In a robotic mower, this carrier holds the blade motor and slides 20 mm up and down from mid-height; 30,000 a year. From the motor's mounting face and axis: the motor is 57 mm across and 55 high, with a lead outlet 10 mm wide, a 25 x 2 mm pilot, four M4 holes on a 38 mm circle and a 10 mm spindle pointing down into wet grass; two 6 mm rods stand 56 mm each side and 10 behind, with end stops 24.5 and 115.5 mm up at mid-travel; a ring cam lifts it 55 mm behind the axis, 67 mm up. A rubber bellows 70 mm wide inside surrounds it, and its 55 mm lip, 2 mm thick, must be clamped below by a blade shield with a 55.8 mm bore and four screws on a 46 mm circle. It all weighs about 9 N.

The spindle must stay upright and the motor dry, so the carrier is a closed cup of PA6-GF30, with a 3 mm wall and a 4 mm floor, and at most 69 mm across inside the bellows. Arms at its rim reach the rods.

Between the stops, less 41 mm of travel, 50 mm is left for the sleeves. The cam lifts 45 mm from the rods; at 0.2 friction anything over 2 × 0.2 × 45 = 18 mm slides. The 6.3 mm bores are drilled straight after moulding, because core pins that meet in the middle leave a step.

A finger with a round end, 4 mm wide, rides on the cam.

The motor's pilot centres it in the floor. Its screws bear on pressed-in steel sleeves, since plastic would creep under them. Two ribs take the lead outlet and set the motor's angle.

Below, a spigot 55.6 mm across centres bellows and shield, four bosses take the shield's screws, and a lipped seat holds the spindle's seal.

The model, in CadQuery:

```python
"""Motor cup. Heights count from the blades, 29 mm below the motor's mounting face; the motor's axis is z, and +y points back, to the cam."""

import math
import cadquery as cq

DRAFT, RIB_DRAFT = 1.0, 0.6  # degrees
PRESS = 0.1
PIN_PRESS = 0.06
LEAD_IN = 0.5
SIDES = (1, -1)  # left, right
SLEEVE = (4.2, 7, 4)
CUTTER_Y = -150
SHIELD_PCD = 46
CUP_Z, MOTOR_Z, CUP_WALL, CUP_R, CUP_TOP, CUP_SPIGOT, CUP_BOSS = 25, 29, 3, 33, 103, (27.8, 21), (7.4, 19.5)
SPINDLE_SEAL = (10, 18, 5)
SPINDLE_SEAL_Z = 21.5
CUTTER_MOTOR, CUTTER_PILOT, CUTTER_PCD, CUTTER_OUTLET = (57, 55), (25, 2), 38, (9, 10, 11)
ROD_X = 56
ROD_Y = 10
SLEEVE_Z = (74, 124)
SLEEVE_BORE = 6.3
DIAL_Y = -75
CAM_R = 20
FINGER_Z = 98
FINGER_R = 2


def lean(height, degrees=DRAFT):
    return height * math.tan(math.radians(degrees))


def paired(places):
    """Each place on the left, and its twin on the right."""
    return [(side * x, y) for x, y in places for side in SIDES]


def peg(d, root, tip, draft=RIB_DRAFT):
    """A boss or a core pin on the z axis: d across at z = root, and narrowing to z = tip."""
    r, high = d / 2, abs(tip - root)
    return cq.Solid.makeCone(r, r - lean(high, draft), high, cq.Vector(0, 0, root), cq.Vector(0, 0, math.copysign(1, tip - root)))


def pilot(d, mouth, end):
    """A cored hole for a screw that cuts its own thread: d across at half its depth."""
    return peg(d + lean(abs(end - mouth), RIB_DRAFT), mouth, end)


def funnel(d, mouth, way, wide=LEAD_IN):
    """The lead-in of a hole that runs from its mouth up (1) or down (-1)."""
    return peg(d + 2 * wide, mouth, mouth + way * 2.2 * wide, 30)


def turned(*points):
    """A solid turned about the z axis, from (radius, z)."""
    return cq.Workplane("XZ").polyline(points).close().revolve(360, (0, 0, 0), (0, 1, 0))


def level(z):
    return cq.Workplane("XY", origin=(0, 0, z))


w, flange, high = CUP_WALL, CUP_TOP - CUP_WALL, CUP_TOP - CUP_Z
r = CUP_R + lean(high)
rods = cq.Workplane("XY").pushPoints(paired([(ROD_X, ROD_Y)]))

cup = turned(
    (0, CUP_Z),
    (CUP_R, CUP_Z),
    (r - lean(w), flange),
    (r + 3 - lean(w, RIB_DRAFT), flange),
    (r + 3, CUP_TOP),
    (0, CUP_TOP),
)
half = [(24, -26), (ROD_X, ROD_Y - 5), (ROD_X, ROD_Y + 5), (20, 30)]
outline = half + [(-x, y) for x, y in reversed(half)]
cup = cup.union(level(CUP_TOP).polyline(outline).close().extrude(-w, taper=DRAFT))
for z in SLEEVE_Z:
    cup = cup.union(rods.eachpoint(lambda place: peg(12, CUP_TOP, z).moved(place)))
cup = cup.union(level(CUP_TOP).pushPoints(paired([(ROD_X - 14, ROD_Y)])).rect(21, 2.4).extrude(7, taper=DRAFT))

# the finger that rides on the height cam
reach = DIAL_Y - CUTTER_Y - CAM_R + 4
cup = cup.union(
    level(CUP_TOP).center(0, (reach + r - 2) / 2).rect(2 * FINGER_R, reach - r + 2).extrude(6, taper=DRAFT)
)
cup = cup.union(
    cq.Workplane("XZ", origin=(0, r - 2, 0))
    .moveTo(-FINGER_R, FINGER_Z)
    .lineTo(-FINGER_R - 0.06, CUP_TOP)
    .lineTo(FINGER_R + 0.06, CUP_TOP)
    .lineTo(FINGER_R, FINGER_Z)
    .threePointArc((0, FINGER_Z - FINGER_R), (-FINGER_R, FINGER_Z))
    .close()
    .extrude(r - 2 - reach)
)

cup = cup.cut(cq.Workplane(obj=peg(2 * (r - w), CUP_TOP, MOTOR_Z, DRAFT)))
# the motor's lead outlet goes between them, and clocks it
cup = cup.union(
    level(MOTOR_Z)
    .pushPoints([(-CUP_R + 2.8, side * (CUTTER_OUTLET[1] / 2 + 1.3)) for side in SIDES])
    .rect(4, 3.2)
    .extrude(CUTTER_MOTOR[1], taper=RIB_DRAFT)
)

# under the floor: the spigot for bellows and shield, the shield's bosses, and the seal's seat with a lip that keeps it from creeping out
(spigot, tip), (boss, end) = CUP_SPIGOT, CUP_BOSS
seal, lip, recess = (SPINDLE_SEAL[1] - PRESS) / 2, SPINDLE_SEAL_Z - 1.5, MOTOR_Z - CUTTER_PILOT[1] - 0.2
cup = cup.union(
    turned((spigot - 2.4, CUP_Z), (spigot - 2.3, tip), (spigot - 0.7, tip), (spigot - 0.05, tip + 0.7), (spigot, CUP_Z))
)
cup = cup.union(cq.Workplane(obj=peg(2 * seal + 6, CUP_Z, lip, DRAFT)))
screws = cq.Workplane("XY").polarArray(SHIELD_PCD / 2, 0, 360, 4)
cup = cup.union(screws.eachpoint(lambda place: peg(boss, CUP_Z, end).moved(place)))
cup = cup.cut(screws.eachpoint(lambda place: pilot(2.7, end, end + 8.1).moved(place)))

centring = (CUTTER_PILOT[0] + 0.15) / 2
cup = cup.cut(
    turned(
        (0, lip),
        (seal - 2 - lean(SPINDLE_SEAL_Z - lip, RIB_DRAFT), lip),
        (seal - 2, SPINDLE_SEAL_Z),
        (seal, SPINDLE_SEAL_Z),
        (seal, recess - lean(0.4, 60)),
        (seal + 0.4, recess),
        (centring, recess),
        (centring, MOTOR_Z - lean(LEAD_IN, 60)),
        (centring + LEAD_IN, MOTOR_Z),
        (0, MOTOR_Z),
    )
)

pin = SLEEVE[1] - PIN_PRESS
cup = cup.cut(level(CUP_Z).polarArray(CUTTER_PCD / 2, 45, 360, 4).circle(pin / 2).extrude(MOTOR_Z - CUP_Z))
cup = cup.cut(
    cq.Workplane("XY")
    .polarArray(CUTTER_PCD / 2, 45, 360, 4)
    .eachpoint(lambda place: funnel(pin, CUP_Z, 1, 0.3).moved(place))
)

cup = cup.cut(
    level(SLEEVE_Z[0])
    .pushPoints(paired([(ROD_X, ROD_Y)]))
    .circle(SLEEVE_BORE / 2)
    .extrude(SLEEVE_Z[1] - SLEEVE_Z[0])
)
cup = cup.cut(rods.eachpoint(lambda place: funnel(SLEEVE_BORE, SLEEVE_Z[0], 1, 1).moved(place)))

result = cup
```
